- One of four sprung legs of a vertical-landing drone; there are two of this kind, one on each side. 120 a year.
- Datum: y outward from the aircraft's centreline, z up from the ground.
- It bolts up against a floor with its underside at z 189 and its outer edge at y 68. M5 screws come from above at y 21 and 52.
- It leaves the belly through a slot 41 mm wide.
- A foot shoe fits over its lower end. The shoe's pocket is 28.4 x 6.2 and 12 deep, slopes 57° from level, and is centred on y 215, z 9 at its floor. The foot touches the ground at y 220.
- Landing at 1.5 m/s with 27.6 kg: 8 J per leg, without permanent set.
- Uneven ground, outdoor use.

The leg has to store 8 J and spring back, so I want high yield strength in a simple shape. A strip of 6 mm aluminium 7075-T6, laser-cut and bent once, is leg and spring in one.

**Strength.** The worst section is at the floor's edge, 220 - 68 = 152 mm from the foot. At 38 mm wide its modulus is 38 x 6² / 6 = 228 mm³. With a yield of about 500 MPa it holds 228 x 500 / 152 = 750 N. I estimate 25 mm of travel at that load, so about 9 J; a drop test must confirm it.

**Shape.** The strip tapers from 38 mm at the bend to 28 mm at the shoe, because the moment falls toward the foot. The inside bend radius is 36 mm, six thicknesses, since 7075-T6 cracks in tight bends; trial bends must confirm it.

**Fixing.** Both M5 holes are tapped in the leg, so no nuts are needed below. Paint protects it.

The part in CadQuery (millimetres):

```python
"""Front leg."""

from math import cos, radians, sin, tan
import cadquery as cq

POD_Z = 268
GEAR_FLOOR_Z = -79
FLOOR_Z = -62
LEG_TOP = (POD_Z + GEAR_FLOOR_Z, POD_Z + FLOOR_Z)
LEG_THICK, LEG_BEND, LEG_SLOPE = 6, 36, 57
LEG_INNER = 12
LEG_END = (215, 9)
LEG_WIDTH = 38
ANKLE_WIDTH = 28
SHOE_DEPTH = 12
LEG_SCREW_Y = (21, 52)
ANKLE = cq.Plane((0, *LEG_END), xDir=(1, 0, 0), normal=(0, -cos(radians(LEG_SLOPE)), sin(radians(LEG_SLOPE))))  # its z runs up the strut


def leg_line(top):
    """A leg's middle line in y and z: tab, knee, end."""
    tab = top - LEG_THICK / 2
    return (LEG_INNER, tab), (LEG_END[0] - (tab - LEG_END[1]) / tan(radians(LEG_SLOPE)), tab), LEG_END


def strut_length(top):
    """From a leg's end to its bend."""
    return (top - LEG_THICK / 2 - LEG_END[1]) / sin(radians(LEG_SLOPE)) - (LEG_BEND + LEG_THICK / 2) * tan(radians(LEG_SLOPE / 2))


top = LEG_TOP[0]

# Half the thickness to each side of the middle line
tab, knee, end = leg_line(top)
half = LEG_THICK / 2
knee_dy = half * tan(radians(LEG_SLOPE / 2))
end_dy, end_dz = half * sin(radians(LEG_SLOPE)), half * cos(radians(LEG_SLOPE))
knee_outer = (knee[0] + knee_dy, knee[1] + half)
knee_inner = (knee[0] - knee_dy, knee[1] - half)

strut = (
    cq.Workplane("YZ")
    .polyline([
        (tab[0], tab[1] + half),
        knee_outer,
        (end[0] + end_dy, end[1] + end_dz),
        (end[0] - end_dy, end[1] - end_dz),
        knee_inner,
        (tab[0], tab[1] - half),
    ])
    .close()
    .extrude(LEG_WIDTH / 2, both=True)
    .edges(cq.selectors.NearestToPointSelector((0, *knee_outer)))
    .fillet(LEG_BEND + LEG_THICK)
    .edges(cq.selectors.NearestToPointSelector((0, *knee_inner)))
    .fillet(LEG_BEND)
)

# The strut narrows to the ankle
side = (
    cq.Workplane(cq.Plane(ANKLE.origin, xDir=(1, 0, 0), normal=ANKLE.yDir * -1))
    .polyline([
        (ANKLE_WIDTH / 2, 0),
        (LEG_WIDTH / 2, 0),
        (LEG_WIDTH / 2, strut_length(top)),
        (ANKLE_WIDTH / 2, SHOE_DEPTH),
    ])
    .close()
    .extrude(LEG_THICK, both=True)
)
strut = strut.cut(side).cut(side.mirror("YZ"))

screws = (
    cq.Workplane("XY", origin=(0, 0, top))
    .pushPoints([(0, y) for y in LEG_SCREW_Y])
    .circle(2.5)  # tapped M5
    .extrude(-(LEG_THICK + 1))
)

result = strut.cut(screws)
```
